- Job: ties the two side plates of a small site robot's frame together and carries decks, equipment tray and belly sheet. One design for all seven positions.
- Side plates: inner faces 522 mm apart, welded steel. Datum: midway between them.
- Decks or tray fasten on top with M5 at ±240 mm; battery straps on top with M5 at ±168; belly sheet underneath with M5 at ±240.
- Leads cross 31 mm below the top face.
- Worst load: the robot arm's 200 Nm is taken by two of these, 140 mm apart, so 1.43 kN at mid-span, up or down.
- Dusty, splashed building sites.
- 420 a year.

The side plates are welded steel, so this is S235 box tube, sawn to 522 mm and welded in.

The leads below leave 31 mm of height, and 30 × 30 × 2.5 fits. As a beam resting on its ends it sees 1,430 × 522 / 4 = 187 Nm. Over a section modulus of about 2,100 mm³ that is 89 MPa, well under half of yield, and the middle has no holes.

A 2.5 mm wall is too thin for a good M5 thread, so I drill 7 mm holes for rivet nuts through one wall only: ±240 top and bottom, ±168 on top. Opposite nuts are 11 mm long each, which leaves 8 mm between them.

Every tube gets all six holes, though some positions use only two or none. One drilling program then serves all seven, and no tube can be welded into the wrong place.

The part in build123d (millimetres):

```python
"""Cross tube."""

import math
from dataclasses import dataclass
from build123d import *

BODY_HALF = 268
SIDE_T = 2
FRAME_T = 5
FRAME_OUT = BODY_HALF - SIDE_T
FRAME_IN = FRAME_OUT - FRAME_T
TUBE, TUBE_WALL, TUBE_SCREW_Y, STRAP_SCREW_Y = 30, 2.5, 240, 168
PITCH = {2.5: 0.45, 3: 0.5, 4: 0.7, 5: 0.8, 6: 1, 8: 1.25, 10: 1}  # M10 is the fine thread
RIVET_NUT = (7, 11, 4)  # M5, for tube: hole, length, and where the thread begins


@dataclass
class Holes:
    """Like holes. Each place lies at a mouth, with its z out of the metal; seat is how deep a screw's head lies."""
    places: list
    d: float
    depth: float
    tap: bool = False
    ream: bool = False
    blind: bool = False
    counterbore: float = 0
    countersink: float = 0
    seat: float = 0

    @property
    def drill_d(self):
        return round(self.d - PITCH[self.d] + 0.001, 2 if self.d < 3 else 1) if self.tap else round(self.d - 0.2 * self.ream, 1)

    @property
    def drill_depth(self):
        return self.depth + self.blind * (round(1.5 * PITCH[self.d] + 0.3, 1) if self.tap else 0.7 * self.ream)

    def section(self):
        r, core = self.d / 2, self.drill_d / 2
        if self.counterbore:
            side = [(self.counterbore / 2, 0.2), (self.counterbore / 2, -self.seat), (r, -self.seat)]
        elif self.countersink:
            side = [(self.countersink / 2 + 0.2, 0.2), (r, r - self.countersink / 2)]
        else:
            side = [(r, 0.2)]
        side.append((r, -self.depth))
        if self.blind and core < r:
            side += [(core, -self.depth), (core, -self.drill_depth)]
        return [(0, 0.2), *side, (0, -self.drill_depth - self.blind * core * math.tan(math.radians(31)))]


def drill(*patterns):
    """Cuts the holes into the piece that is being built."""
    for holes in patterns:
        bit = Solid.revolve(Face(Wire.make_polygon([(r, 0, z) for r, z in holes.section()])), 360, Axis.Z)
        with Locations(*holes.places):
            add(bit, mode=Mode.SUBTRACT)


tube_holes = Holes([Rot(0, turn, 0) * Pos(0, side * y, TUBE / 2) for turn, y in ((0, TUBE_SCREW_Y), (180, TUBE_SCREW_Y), (0, STRAP_SCREW_Y)) for side in (-1, 1)], RIVET_NUT[0], TUBE_WALL)

with BuildPart() as tube:
    with BuildSketch(Plane.XZ):
        RectangleRounded(TUBE, TUBE, 2 * TUBE_WALL)
        RectangleRounded(TUBE - 2 * TUBE_WALL, TUBE - 2 * TUBE_WALL, TUBE_WALL, mode=Mode.SUBTRACT)
    extrude(amount=FRAME_IN, both=True)
    drill(tube_holes)

result = tube.part
```
